- Supports the free ends of finger pins and tendon spools in a robot hand, parallel to the palm plate.
- Datum: the hand's centre line and the row of finger pins. The palm plate's face is 18 mm away, across three spacers.
- Four 3 mm pins stand at x = ±10.5 and ±31.5.
- Behind each pin stand three spools, 16, 33 and 50 mm back, on 3 mm motor shafts. Their ends are 3.5 mm in diameter.
- A tendon pulls up to 333 N, at most 14.5 mm above the palm plate.
- M3 screws at x = ±21, 8 mm back, and x = 0, 41.5 mm back.
- Cover posts of 6 mm pass at x = 0, 24.5 mm back, and 24.5 and 41.5 mm back at x = 21 on one hand, -21 on the other.
- 40 a year.

Without a second support, 333 N at 14.5 mm would bend a 3 mm motor shaft at about 1,800 MPa. The bridge takes roughly three quarters of that pull, 250 N, which presses on its 2 mm edge with 250 / (3.5 x 2) = 36 MPa.

So a flat plate of 7075 is enough, 73 x 60 x 2 mm, laser cut and then drilled. The four pin holes are 3.02 mm, reamed with the palm plate clamped on so that the pins stand square. The twelve spool holes are 3.6 mm, and the steel ends run directly in them; wear there is to be tested.

Five 8 mm holes pass the cover posts. Both hands' positions are cut, so one part fits left and right. Three countersunk M3 screws keep the outside flush.

The model, in build123d:

```python
"""Knuckle bridge. It holds the far ends of the knuckle pins and of the spools, so that the tendons don't bend the motors' shafts.

The origin lies on the wrist's pitch axis, and z runs toward the fingers: the row of pins is at z = 115, the palm plate's face at y = 1.
"""

import math
from typing import NamedTuple
from build123d import *

Y = Vector(0, 1, 0)
PALM = 115
FINGER_PITCH = 21
FINGERS = {"index": 1.5 * FINGER_PITCH, "middle": 0.5 * FINGER_PITCH, "ring": -0.5 * FINGER_PITCH, "little": -1.5 * FINGER_PITCH}
TIGHT = 0.02
SLIP = 0.1
WALL = 2
PITCH = {2: 0.4, 2.5: 0.45, 3: 0.5, 4: 0.7, 5: 0.8, 6: 1, 8: 1.25}
CLEARANCE = {2: 2.4, 2.2: 2.6, 2.5: 2.9, 3: 3.4, 4: 4.5, 5: 5.5, 6: 6.6, 8: 9}
HEAD_D = {2: 3.8, 2.2: 4.2, 2.5: 4.5, 3: 5.5, 4: 7, 5: 8.5, 6: 10, 8: 13}
CAP, BUTTON, SUNK, HEX, TAPPING = "ISO4762", "ISO7380", "ISO10642", "ISO4017", "TAPPING"
SCREW_NAME = {CAP: "Cap screw", BUTTON: "Button screw", SUNK: "Sunk screw", HEX: "Hex bolt", TAPPING: "Tapping screw"}
INSERT_D = 4
INSERT_L = 4
PIN_D = 3
NOSE_L = 4
SPOOL_TAIL = 3.5
SPOOLS = {"Low": (99, 5.5), "Middle": (82, 9), "High": (65, 14.5)}  # each row's z, and its tendon's height over the plate
PALM_Y = 1
PALM_T = NOSE_L
BRIDGE_T, BRIDGE_GAP, BRIDGE_POSTS = 2, 18, [(-FINGER_PITCH, 107), (FINGER_PITCH, 107), (0, 73.5)]
HAND_PEG_Z = 90.5
UPRIGHT = (Align.CENTER, Align.CENTER, Align.MIN)
CUT = Mode.SUBTRACT


def aim(point, way, x=None):
    """The place at a point whose z lies along way."""
    return Plane(point, x_dir=x, z_dir=way).location


def panel(u0, u1, v0, v1, radius=0, plane=Plane.XY):
    """A rectangle between limits, with round corners."""
    with BuildSketch(plane) as sketch:
        with Locations(((u0 + u1) / 2, (v0 + v1) / 2)):
            RectangleRounded(abs(u1 - u0), abs(v1 - v0), radius) if radius else Rectangle(abs(u1 - u0), abs(v1 - v0))
    return sketch.sketch


def at_y(y):
    """The sketch plane (x, z); it extrudes toward -y."""
    return Plane.XZ.offset(-y)


def pegs(spots, way, d, length, start=0, mode=Mode.ADD):
    """Cylinders that run along way, from start beyond each spot."""
    with Locations(*[aim(Vector(spot) + way * start, way) for spot in spots]):
        Cylinder(d / 2, length, align=UPRIGHT, mode=mode)


def drill(spots, way, d, depth, start=0):
    pegs(spots, way, d, depth, start, CUT)


class Screws(NamedTuple):
    """A set of like screws. Their heads bear at spots and look along way; grip is what they clamp."""
    kind: str
    d: float
    length: float
    grip: float
    way: Vector
    spots: list

    @property
    def piece(self):
        return f"{SCREW_NAME[self.kind]} {'' if self.kind == TAPPING else 'M'}{self.d:g}x{self.length:g}"

    @property
    def mouths(self):
        return [Vector(spot) - self.way * self.grip for spot in self.spots]

    @property
    def thread(self):
        return math.ceil(self.length - self.grip + 1.5 * PITCH[self.d])

    def moved(self, place):
        return self._replace(way=(place * Pos(self.way)).position - place.position, spots=[(place * Pos(spot)).position for spot in self.spots])

    def clear(self, sink=0):
        """Cuts the clearance holes, and wells of that depth for the heads."""
        drill(self.spots, -self.way, CLEARANCE[self.d], self.grip)
        if self.kind == SUNK:
            with Locations(*[aim(spot, -self.way) for spot in self.spots]):
                Cone(1.12 * self.d, self.d / 2, 0.62 * self.d, align=UPRIGHT, mode=CUT)
        if sink:
            drill(self.spots, self.way, HEAD_D[self.d] + 1, sink)

    def tap(self, through=0):
        """Cuts the tapped holes: through a wall of that thickness, or blind with the tap drill running on."""
        drill(self.mouths, -self.way, self.d, through or self.thread)
        if not through:
            drill(self.mouths, -self.way, self.d - PITCH[self.d], self.thread + 2 * PITCH[self.d])

    def seat_inserts(self):
        drill(self.mouths, -self.way, INSERT_D, max(INSERT_L, self.length - self.grip) + 1.5)

    def threads(self, depth=0):
        """The tapped holes, as a bought part lists them."""
        return [thread(False, self.d, PITCH[self.d], mouth, mouth - self.way * (depth or self.thread)) for mouth in self.mouths]


def thread(male, d, pitch, start, end):
    return {"male": male, "d": d, "pitch": pitch, "from": list(start), "to": list(end)}


BRIDGE_SCREWS = Screws(SUNK, 3, 25, BRIDGE_GAP + BRIDGE_T, Y, [(x, PALM_Y + BRIDGE_GAP + BRIDGE_T, z) for x, z in BRIDGE_POSTS])


def hand_screws(hand=1):
    rows = [z for z, _ in SPOOLS.values()]
    spots = [(-FINGER_PITCH, sum(rows[1:]) / 2), (-FINGER_PITCH, sum(rows[:2]) / 2)]
    return Screws(TAPPING, 2.2, 13, PALM_T + WALL, -Y, [(hand * x, PALM_Y - PALM_T - WALL, z) for x, z in spots])


top, half = PALM_Y + BRIDGE_GAP + BRIDGE_T, FINGERS["index"] + 5
with BuildPart() as bridge:
    extrude(panel(-half, half, SPOOLS["High"][0] - 5, PALM + 5, 4, at_y(top)), BRIDGE_T)
    drill([(x, top, PALM) for x in FINGERS.values()], -Y, PIN_D + TIGHT, BRIDGE_T)
    drill([(x, top, z) for x in FINGERS.values() for z, _ in SPOOLS.values()], -Y, SPOOL_TAIL + SLIP, BRIDGE_T)
    drill([*hand_screws(1).mouths, *hand_screws(-1).mouths, (0, PALM_Y, HAND_PEG_Z)], Y, 8, top)
    BRIDGE_SCREWS.clear()

result = bridge.part
```
